Design the housing of a robot's fifth joint, 6,000 a year. The datum is where its two axes cross: output toward −z, cover toward +z, the previous joint toward +x.

- Previous joint: a spigot 67.96 mm across, from x = 69.3 to 77.7. It has eight radial M3 threads at x = 73.7, the first at 22.5°. An 8 mm wide rubber band covers screws and seam, from x = 70.3 to 78.3.
- From −z: a 72 mm seal, stopping at −41.7; a 70 mm gear; a 69.64 mm plate, pressed into a 69.6 mm seat, with its face at −18, held with the gear by six M3 screws on a 64 mm circle, the first toward +x; a 50 mm stator, up to z = 0, with windings to 3.
- Rear bearing: 24 mm across, sliding, between z = 5 and 11.2 with its spring.
- M3 board standoffs: radius 30.5, at 60°, 180° and 300°, on 0.5 mm shims that lie at z = 10.
- Brake pin: 7 mm, at radius 18.5 and 120°. It slides up from z = 7.5, on a spring that stands at 6.5.
- The rim under the cover's foam gasket slopes 18°, 26 mm high on the axis and highest toward +x.

Wires pass from port to board. The motor's three leads leave its windings toward +z at x = 19.4, y = 0, and go round the board's edge at x = 28 to its top. The port carries 28 Nm. Dust and splashes occur.

Two crossing tubes with rooms inside would waste most of a solid block, so at 6,000 a year I die cast it in A380 and machine the seats, the port's end and the holes. The shape follows from the cores. One hollow opens toward the output, one toward the cover and one toward the port, each drafted so that a straight core draws out.

The barrel is 76 mm across, which leaves 2 mm round the seal. The wall of the wire room grows with its draft, from about 2.4 mm at the rim's high side to 3.5 mm at its floor. An 8 mm blend joins barrel and port, where the 28 Nm turn the corner.

Seal, gear, plate and stator seats step down in diameter, so they can all be turned from the output side. The rear bearing's bore is 24.03 mm, so that the bearing slides. Ribs give the screws depth, and a cored boss guides the brake pin. The port ends in a thin collar with eight countersunk holes, which keep the screw heads low.

The model, in CadQuery:

```python
"""Long wrist housing."""

from math import cos, radians, sin, tan
import cadquery as cq

SHOULDER_OFFSET = 138  # J1 to the upper tube
ELBOW_OFFSET = 131  # upper tube back to the forearm tube
WRIST_1_OFFSET = 133.3 - (SHOULDER_OFFSET - ELBOW_OFFSET)  # forearm tube to J5
PITCH = 0.5  # of M3
CLEAR = 3.4
M3_DEPTH = 7  # of blind M3 threads
LEAD = 0.4  # lead-in chamfer
DRAFT_ANGLE = 1.5
DRAFT = tan(radians(DRAFT_ANGLE))
RIM_TILT = 18
GEAR_SEAT = -18  # shoulder under the gear plate
STATOR_FRONT = -17
POST_H = 15  # standoff under the board
POST_SPOT_D, POST_SPOT_DEPTH = 8, 0.5  # the standoffs' seats are measured from the turned end face
SHIM_T = 0.5  # under each standoff: ring and chip are measured, and 0 to 1 in steps of 0.05 sets the motor encoder's gap within 0.05
HUB_FLANGE, LINING_T, STAR_T, WAVE_H = 3.1, 0.5, 1.5, 1.2  # the brake's clutch, from the top
BRAKE_ANGLE = 120
BRAKE_CLEAR = 1
PIN_D = 7
PIN_LENGTH = 9
PIN_BOSS_D = 11
PIN_VENT_D = 2
RING_T, READER_GAP, MOTOR_READER_T = 1.6, 0.4, 0.9

r, port_r, out, band, rim, blend = 38, 37, 52, 8, 26, 8
posts, post_r, post_start = 3, 30.5, 60
# size 14 strain wave gear with its crossed roller bearing
gear_r, plate_t, seal_t = 35, 3, 5
bolt, gear_bolts, gear_bolt_r = 3, 6, 32
# motor and shaft
stator_r, stator_length, winding, winding_gap = 25, 20, 3, 2
rear_bearing = (15, 24, 5)
# inside of the casting
sleeve_r, bulkhead_t, lip_t, rib_w, window, lead_way = 28, 3, 1.3, 6.5, (12, 14), (19.4, 6.2, 11)
# brake
star_r = 19

# the levels that follow from the given sizes
front = -out + band / 2 + 0.3  # the housing's end
gear_back = GEAR_SEAT - plate_t
seal_r, seal_stop = gear_r + 1, front + 1 + seal_t
plate_r = gear_r - 0.2
stator_back = STATOR_FRONT + stator_length
bulkhead = stator_back + winding_gap
deck = bulkhead + bulkhead_t
rear_stop = bulkhead + rear_bearing[2] + WAVE_H
lip = rear_stop + lip_t
post_seat = lip - 2.5
board_z = post_seat + SHIM_T + POST_H
ring_z = board_z - MOTOR_READER_T - READER_GAP - RING_T
star_z = ring_z - HUB_FLANGE - LINING_T - STAR_T
pin_r = star_r - 0.5
pin_z = star_z - BRAKE_CLEAR - PIN_LENGTH
pin_seat, boss_top = pin_z - 1, star_z - 0.6
gear_thread = bolt + 4.5

port = WRIST_1_OFFSET - out
SPIGOT_R = 34
SPIGOT_DEPTH = 5
COLLAR_R = 36.7
COLLAR_END = 3.4
WRIST_SCREWS = 8
WRIST_SCREW_Z = -0.6
WRIST_SCREW_R = 36.4

pin_x, pin_y = pin_r * cos(radians(BRAKE_ANGLE)), pin_r * sin(radians(BRAKE_ANGLE))
barrel = cq.Workplane("XY").cylinder(4 * r, r).rotate((0, 0, 0), (0, 0, 1), 180)


def turned(profile):
    """A half section of corners (r, z), revolved about Z; a third number rounds that corner."""
    points = [p[:2] for p in profile]
    half = cq.Sketch().polygon([*points, points[0]])
    for x, z, radius in (p for p in profile if len(p) == 3):
        half = half.vertices(cq.selectors.NearestToPointSelector((x, z, 0))).fillet(radius).reset()
    return cq.Workplane("XZ").placeSketch(half).revolve(360, (0, 0), (0, 1))


def housing_skin():
    """Barrel and side port, blended, under the sloping rim."""
    side = (
        cq.Workplane("XY")
        .cylinder(port + 20, port_r, centered=(True, True, False))
        .rotate((0, 0, 0), (0, 1, 0), 90)
    )
    left, right, slope = -2 * r, port - band / 2, tan(radians(RIM_TILT))
    outline = (
        cq.Workplane("XZ")
        .polyline([(left, front), (right, front), (right, rim + right * slope), (left, rim + left * slope)])
        .close()
        .extrude(2 * r, both=True)
    )
    return barrel.union(side).edges("%BSPLINE").fillet(blend).intersect(outline)


def motor_room():
    """As cast: the rooms of gear, stator and rear bearing"""
    seat, start = rear_bearing[1] / 2, front - 5
    return turned([
        (0, start), (gear_r - 0.15, start),
        (gear_r - 0.15 - (GEAR_SEAT - start) * DRAFT * 0.9, GEAR_SEAT - 0.5, 1),
        (stator_r - 0.3, GEAR_SEAT - 0.5, 1), (stator_r - 1.2, bulkhead, 1), (seat - 0.3, bulkhead),
        (seat - 0.7, rear_stop - 0.4), (seat - 2, rear_stop - 0.4), (seat - 2.2, lip), (0, lip),
    ])


def ribs(start, height, z):
    """Three drafted radial ribs, as wide as given at their top."""
    return (
        cq.Workplane("XY", origin=(0, 0, z))
        .polarArray(sleeve_r + 5, start, 360, 3)
        .rect(14 + 2 * height * DRAFT, rib_w + 2 * height * DRAFT)
        .extrude(height, taper=DRAFT_ANGLE)
    )


def wire_room():
    """As cast: the room round the stator's sleeve and over the bulkhead, with ribs for the screws"""
    top, floor, hub = rim + r * tan(radians(RIM_TILT)) + 2, GEAR_SEAT + 4, rear_bearing[1] / 2 + 3.5
    wall = r - 2.4
    room = turned([
        (0, lip), (hub, lip, 1), (hub + 0.3, deck, 1), (sleeve_r, deck, 1.5),
        (sleeve_r + (deck - floor) * DRAFT, floor, 1.5),
        (wall - (top - floor) * DRAFT * 0.8, floor, 1.5), (wall, top), (0, top),
    ])
    for high, start in ((post_seat + POST_SPOT_DEPTH, post_start), (GEAR_SEAT + 3.5 * bolt + 1, 0)):
        room = room.cut(ribs(start, high - floor + 1, floor - 1))
    # the cored boss that guides the brake pin
    height, depth = boss_top - deck + 1, boss_top - pin_seat - 0.5
    up = cq.Vector(0, 0, 1)
    boss = cq.Solid.makeCone(
        PIN_BOSS_D / 2 + height * DRAFT, PIN_BOSS_D / 2, height, cq.Vector(pin_x, pin_y, boss_top - height), up
    )
    core = cq.Solid.makeCone(
        PIN_D / 2 - 0.4 - depth * DRAFT, PIN_D / 2 - 0.4, depth, cq.Vector(pin_x, pin_y, boss_top - depth), up
    )
    leads = (
        cq.Workplane("XY", origin=(lead_way[0], 0, bulkhead))
        .sketch()
        .rect(*lead_way[1:])
        .vertices()
        .fillet(1.5)
        .finalize()
        .extrude(bulkhead_t + 1.5, taper=-DRAFT_ANGLE)
    )
    return room.cut(cq.Workplane(obj=boss)).union(cq.Workplane(obj=core)).union(leads)


def port_room():
    """As cast: the side port's hollow up to the barrel, and the window for the wires"""
    mouth, end = SPIGOT_R - 0.8, port + 8
    along_x = cq.Vector(1, 0, 0)
    hollow = cq.Solid.makeCone(mouth - end * DRAFT, mouth, end, cq.Vector(0, 0, 0), along_x)
    opening = cq.Solid.makeCone(
        window[1] - 0.8, window[1], r - sleeve_r, cq.Vector(sleeve_r + 1.2, 0, window[0]), along_x
    )
    return cq.Workplane(obj=hollow).cut(barrel).union(cq.Workplane(obj=opening))


def housing_bores():
    """The turned seats, each with its shoulder: seal, gear, gear plate and stator; and the one in which the rear bearing slides."""
    seat, stop, step = rear_bearing[1] / 2 + 0.015, stator_back - winding, gear_back + 0.3
    return (
        turned([
            (0, front), (seal_r + LEAD, front), (seal_r, front + 1), (seal_r, seal_stop),
            (gear_r + 0.3, seal_stop), (gear_r, seal_stop + 0.8), (gear_r, step),
            (plate_r, step + 0.5), (plate_r, GEAR_SEAT),
            (stator_r + 0.6, GEAR_SEAT), (stator_r, GEAR_SEAT + 0.6), (stator_r, stop), (0, stop),
        ]),
        turned([(0, bulkhead), (seat + LEAD, bulkhead), (seat, bulkhead + LEAD), (seat, rear_stop), (0, rear_stop)]),
    )


body = housing_skin()
for room in (motor_room(), wire_room(), port_room(), *housing_bores()):
    body = body.cut(room)

# the collar that takes a wrist's spigot
spigot = cq.Workplane("YZ", origin=(port - SPIGOT_DEPTH, 0, 0)).circle(SPIGOT_R).extrude(SPIGOT_DEPTH)
collar = (
    cq.Workplane("YZ", origin=(port - band / 2, 0, 0))
    .circle(COLLAR_R)
    .circle(SPIGOT_R)
    .extrude(band / 2 + COLLAR_END)
    .faces(">X")
    .edges(cq.selectors.RadiusNthSelector(0))
    .chamfer(LEAD)
)
body = body.cut(spigot).union(collar)

# countersunk holes round the collar
head = WRIST_SCREW_R + 0.5
screw = turned([
    (0, WRIST_SCREW_R - 3), (CLEAR / 2, WRIST_SCREW_R - 3), (CLEAR / 2, head - 3.3 + CLEAR / 2), (3.3, head), (0, head),
]).translate((port + WRIST_SCREW_Z, 0, 0))
for k in range(WRIST_SCREWS):
    body = body.cut(screw.rotate((0, 0, 0), (1, 0, 0), 22.5 + 360 * k / WRIST_SCREWS))

# blind threads, drilled two pitches deeper
body = (
    body.copyWorkplane(cq.Workplane(cq.Plane((0, 0, GEAR_SEAT), (1, 0, 0), (0, 0, -1))))
    .polarArray(gear_bolt_r, 0, 360, gear_bolts)
    .cboreHole(bolt - PITCH, bolt, gear_thread, gear_thread + 2 * PITCH)
)
body = (
    body.copyWorkplane(cq.Workplane("XY", origin=(0, 0, post_seat)))
    .polarArray(post_r, post_start, 360, posts)
    .cboreHole(3 - PITCH, 3, M3_DEPTH, M3_DEPTH + 2 * PITCH)
)
body = (
    body.copyWorkplane(cq.Workplane("XY", origin=(0, 0, post_seat + 1)))
    .polarArray(post_r, post_start, 360, posts)
    .hole(POST_SPOT_D, 1)
)

# the brake pin's bore, with its seat and vent
pin_bore = turned([
    (0, bulkhead - 1), (PIN_VENT_D / 2, bulkhead - 1), (PIN_VENT_D / 2, pin_seat),
    (PIN_D / 2 - 0.1, pin_seat), (PIN_D / 2 - 0.1, pin_seat + 0.6), (PIN_D / 2, pin_seat + 0.6),
    (PIN_D / 2, boss_top - 0.3), (PIN_D / 2 + 0.3, boss_top), (0, boss_top),
]).translate((pin_x, pin_y, 0))

result = body.cut(pin_bore)
```
